We need the piece that closes the top of a rescue robot's camera tower and carries its pan module; take the pan axis at the piece's top face as datum, x forward. Two side plates, 96 mm wide, lean inward at 17° from the vertical with their inner faces 39.1 mm either side of the axis at datum height, and each has two screw holes for M5 at x = ±33, 12.3 mm below datum. The module is 48 mm wide, reaches from x = −46 to +24, has M4 threads at x = −40.5 and 18.5, y = ±18.5, and must lie with its face 11 mm under a 3 kg head that turns 5 mm above datum on a 15 mm spindle; the head's 4 mm stop pin hangs down to 0.5 mm above datum, circles at 30 mm radius and may push with 4 N m, in wet and dust, on ten robots a year.

The heights leave 6 mm between the module's face and the datum, so the top is a 6 mm plate. Below it the sides run down to 20 mm to give the tower plates something to screw to.

I mill it from 6061 block. Folded sheet would not give depth for the M5 threads, which go 11.5 mm in, square to the 17° faces. Ten a year do not justify a casting pattern.

A channel 48.4 mm wide takes the module with 0.2 mm each side, so it is guided while its screws go in. Those four M4 screws are countersunk. A cap head, 4 mm high, would pass under the head, but not under its stop pin, which sweeps from 28 to 32 mm radius: the front two screw heads would reach out to 29.7 mm. A 20 mm hole clears the spindle.

The fixed stop pin is pressed into a 3.98 mm hole at y = 30, where the side gives full depth. It takes 4 N m / 0.03 m = 133 N.

CAD program (build123d, mm):

```python
"""Tower top."""

import math
from typing import NamedTuple
from build123d import *

UP = (0, 0, 1)
BOTH = (-1, 1)
LEAD_IN = 0.5  # chamfer at the mouth of the reamed pin hole
SEAT = 0.01
TOWER_Y = 146
TOWER_T = 6
TOWER_LEAN = 17
TOWER_SLANT = 342
TOWER_TOP_W = 96
KNEE_Z = 285
TOWER_TOP_Z = 614
TOP_H = 20
TOP_T = 6
TOP_BOLT_X = 33
TOP_BOLT_DOWN = 9
POD_W = 48
POD_SCREWS = [(x, 18.5 * j) for x in (-40.5, 18.5) for j in BOTH]
STOP_PIN_D = 4
STOP_PIN_IN = 5.5
STOP_R = 30
METRIC = {3: (0.5, 5.5, 2.5, 3.4, 5.7, 1.65), 4: (0.7, 7, 3, 4.5, 7.6, 2.2), 5: (0.8, 8.5, 4, 5.5, 9.5, 2.75), 6: (1, 10, 5, 6.6, 10.5, 3.3), 8: (1.25, 13, 6, 9, 14, 4.4), 10: (1.5, 16, 8, 11, 17.5, 5.5),
          16: (2, 24, 14, 17.5, 28, 8.8)}
DRILL_POINT = 140


class Bore(NamedTuple):
    """A hole that enters at `at` against `up`. seat is a counterbore (diameter, depth), sunk a countersink's diameter."""
    at: tuple
    up: tuple
    d: float
    depth: float
    kind: str = "drill"
    through: bool = True
    pitch: float = 0
    seat: tuple = (0, 0)
    sunk: float = 0

    @property
    def drill(self):
        return round(self.d - {"drill": 0, "tap": self.pitch, "ream": 0.2 if self.d < 13 else 0.5, "bore": 0}[self.kind] + 0.001, 1)

    @property
    def drilled(self):
        return self.depth if self.through else self.depth + {"tap": 2 * self.pitch, "ream": 1}.get(self.kind, 0)


def drilled(d, spots, up, depth, through=True, **more):
    return [Bore(p, up, d, depth, "drill", through, **more) for p in spots]


def clearance(m, spots, up, depth, seat=0, sunk=False):
    return drilled(METRIC[m][3], spots, up, depth, seat=(math.ceil(METRIC[m][1] + 1), seat) if seat else (0, 0), sunk=2.24 * m * sunk)


def tapped(m, spots, up, depth, through=False, pitch=0, **more):
    return [Bore(p, up, m, depth, "tap", through, pitch or METRIC[m][0], **more) for p in spots]


def reamed(d, spots, up, depth, through=False, **more):
    return [Bore(p, up, d, depth, "ream", through, **more) for p in spots]


def frame(at, up=UP, x=None):
    return Plane(origin=at, x_dir=x, z_dir=up).location


def polar(r, angle):
    return r * math.cos(math.radians(angle)), r * math.sin(math.radians(angle))


def level(spots, z):
    return [(x, y, z) for x, y in spots]


def revolved(points):
    with BuildPart() as solid:
        with BuildSketch(Plane.XZ):
            Polygon(*points, align=None)
        revolve(axis=Axis.Z)
    return solid.part


def cut_holes(holes):
    """Takes the listed holes out of the part that is being built."""
    cutters = []
    for h in holes:
        r, core = h.d / 2, h.drill / 2
        mouth = [(r, 0)]
        if h.seat[1]:
            mouth = [(h.seat[0] / 2, 0), (h.seat[0] / 2, -h.seat[1]), (r, -h.seat[1])]
        elif h.sunk or h.kind in ("ream", "bore"):
            rim = h.sunk / 2 or r + LEAD_IN
            mouth = [(rim, 0), (r, r - rim)]
        tip = 0 if h.through or h.kind == "bore" else core / math.tan(math.radians(DRILL_POINT / 2))
        outline = dict.fromkeys([(0, 0), *mouth, (r, -h.depth), (core, -h.depth), (core, -h.drilled), (0, -h.drilled - tip)])
        cutters.append(frame(h.at, h.up) * revolved(list(outline)))
    if cutters:
        add(cutters, mode=Mode.SUBTRACT)


LEAN_COS, LEAN_SIN = polar(1, TOWER_LEAN)


def on_tower(x, s, up, inside=0):
    """A point of side plate s, from the datum: `up` along the slant from the plate's bend and `inside` under its outer face.
    KNEE_Z (the bend) and TOWER_TOP_Z (the datum) are heights above the floor."""
    return x, s * (TOWER_Y - up * LEAN_SIN - inside * LEAN_COS), KNEE_Z + up * LEAN_COS - inside * LEAN_SIN - TOWER_TOP_Z


TOP_SIDE_HOLES = [h for s in BOTH for h in tapped(5, [on_tower(i * TOP_BOLT_X, s, TOWER_SLANT - TOP_BOLT_DOWN, TOWER_T) for i in BOTH], (0, s * LEAN_COS, LEAN_SIN), 11.5)]
PAN_STOP = (0, STOP_R)


def stop_holes(spots, up, through=0):
    return reamed(STOP_PIN_D - 2 * SEAT, spots, up, through or STOP_PIN_IN, bool(through))


TOP_HOLES = clearance(4, level(POD_SCREWS, 0), UP, TOP_T, sunk=True) + drilled(20, [(0, 0, 0)], UP, TOP_T) + stop_holes([(*PAN_STOP, 0)], UP)

def half(z):
    return TOWER_Y - TOWER_T / LEAN_COS - (TOWER_TOP_Z + z - KNEE_Z) * LEAN_SIN / LEAN_COS
with BuildPart() as top:
    with BuildSketch(Plane.YZ):
        Polygon((-half(-TOP_H), -TOP_H), (half(-TOP_H), -TOP_H), (half(0), 0), (-half(0), 0), align=None)
        with Locations((0, -TOP_T)):  # the pan module sits in this channel
            Rectangle(POD_W + 0.4, TOP_H, align=(Align.CENTER, Align.MAX), mode=Mode.SUBTRACT)
    extrude(amount=TOWER_TOP_W / 2, both=True)
    cut_holes(TOP_HOLES + TOP_SIDE_HOLES)

result = top.part
```
